A robot vacuum cleaner looks for stairs through openings in its floor. On very dark carpets the owner needs to shut such an opening with a fingertip from below, and it must stay as it was left. This part is the shutter.

Take the tail end of the slot, on the floor's inner face, as zero.
- The floor is 2 mm thick. Its slot is 8.6 wide and free from 0 to 21.
- Above the floor, a housing leaves a channel 10.6 wide and 1.4 high, from -0.6 to 21.
- The sensor looks down between 14.9 and 20.7. The shutter leaves this free at one end of a 6 mm stroke and covers it at the other.
- A foam pad, 7 × 8 and centred at 10, hangs down to 0.7 above the floor's inner face, to give friction.

Nothing may stand out below the floor, where carpet would catch it. Grit and fluff are normal. Each robot has three, so 300,000 a year.

A shutter that slides dry in grit wants a slippery, tough plastic, so it is moulded in acetal.

The section is a T. The lower part is 8.2 wide and fills the slot with 0.2 to spare on each side. The flange above is 10.2 wide and 1.2 thick, so it overlaps the floor by 0.8 on each side and can't fall out. It has 0.2 of play in the channel, sideways and in height. The foam pad is squeezed by 0.5 on top of it and holds it where it is left.

It is 15 long: 21 of free slot less 6 of stroke. At zero its front end stands at 15, where the sensor's view begins, and at full stroke it reaches 21 and covers it.

The lower face ends 0.1 inside the floor's surface. Four grooves, 1 wide and 0.4 deep, give the fingertip its grip. The gate is on the flange's tail, where the channel's extra 0.6 leaves room for its stub.

The part in CadQuery (millimetres):

```python
"""Slider, drawn at the zero end of its stroke. The slot's tail end, the brief's zero, is at x = -17.5 here; z = 0 is the floor's inner face, and z points up."""

import cadquery as cq

WALL = 2
CLIFF_SLOT = (-17.5, 15.5, 4.3)
SLIDER_FLANGE = 1.2

u0, u1 = CLIFF_SLOT[0], CLIFF_SLOT[0] + 15

flange = cq.Workplane("XY", origin=((u0 + u1) / 2, 0, 0)).rect(u1 - u0, 10.2).extrude(SLIDER_FLANGE)

grooves = (
    cq.Workplane("XY", origin=(u0 + 9.5, 0, -WALL + 0.1))
    .rarray(2, 1, 4, 1)
    .rect(1, 6)
    .extrude(0.4)
)

slider = (
    cq.Workplane("XY", origin=((u0 + u1) / 2, 0, -WALL + 0.1))
    .rect(u1 - u0, 8.2)
    .extrude(WALL - 0.1)
    .edges("|Z")
    .fillet(1)
    .union(flange)
    .cut(grooves)
)

result = slider
```
